- Regulates the water that a pressure washer returns from outlet to inlet for misting, and shuts it off for washing.
- Datum: the sharp edge of a 3.2 mm seat, with pressure below it; heights run upward. Above the seat is an 8 mm bore.
- Bonnet: M8 × 1 internal thread from 6.5 to 28 mm.
- On the bonnet: copper washers with 6.2 mm holes, 28 to 31 mm; then a 5.6 × 2 mm O-ring as packing, and a nut with a 6.2 mm hole up to 36 mm. All are slipped over the needle from above.
- Hand knob: pressed on between 45 and 53 mm, in a nominal 5 mm hole.
- Shut to open in three turns, with at least 5 mm² open. The washers must stop it from coming out.
- 103 bar under the seat, or 83 N. Treatment liquids.
- 3,000 a year.

Stainless 303 resists the liquids and turns well, so the needle is made from bar in one piece, about 57 mm long.

The tip is a 30 degree cone, running from 1.2 mm to 5 mm across. It closes on the seat's edge at 3.2 mm. Three turns lift it 3 mm and open about 6 mm², and the slim angle spreads that change over all three turns.

The M8 × 1 thread is 16 mm long and stays wholly inside the bonnet. Its upper end stands 3 mm below the copper washer when shut, so the washer stops it after three turns.

Above the thread, a plain 6 mm stem runs through the packing. It is long enough that the O-ring stays on full diameter over the whole lift. The end for the knob is knurled at 5 mm, smaller than the O-ring's 5.6 mm hole, and a short cone leads up to the stem. The packing therefore slides on without being cut.

The model, in CadQuery:

```python
"""Needle, shut. Z runs upward from 1 mm below the datum: the seat's edge is at z = 1."""

from math import radians, tan
import cadquery as cq

M8_FINE = (8, 1)
ORIFICE_D = 3.2
ORIFICE_Z = 1
NEEDLE_TRAVEL = 3
BONNET_TOP = 29
NEEDLE_STEM_D = 6
NEEDLE_KNURL = (46, 54)
KNURL_D = 5  # the knurl passes through the packing

NEEDLE_THREAD = (10, BONNET_TOP - NEEDLE_TRAVEL)
CHAMFER = 0.6

taper, neck = 2 * tan(radians(15)), NEEDLE_KNURL[0] - 2
tip_z = ORIFICE_Z - (ORIFICE_D - 1.2) / taper
cone_top = ORIFICE_Z + (5 - ORIFICE_D) / taper

# half section: (radius, z)
profile = [
    (0, tip_z),
    (1.2 / 2, tip_z),
    (5 / 2, cone_top),
    (5 / 2, NEEDLE_THREAD[0]),
    (M8_FINE[0] / 2 - CHAMFER, NEEDLE_THREAD[0]),
    (M8_FINE[0] / 2, NEEDLE_THREAD[0] + CHAMFER),
    (M8_FINE[0] / 2, NEEDLE_THREAD[1]),
    (NEEDLE_STEM_D / 2, NEEDLE_THREAD[1]),
    (NEEDLE_STEM_D / 2, neck - 1.5),
    (KNURL_D / 2, neck),
    (KNURL_D / 2, NEEDLE_KNURL[1] - CHAMFER),
    (KNURL_D / 2 - CHAMFER, NEEDLE_KNURL[1]),
    (0, NEEDLE_KNURL[1]),
]

result = cq.Workplane("XZ").polyline(profile).close().revolve(360, (0, 0, 0), (0, 1, 0))
```
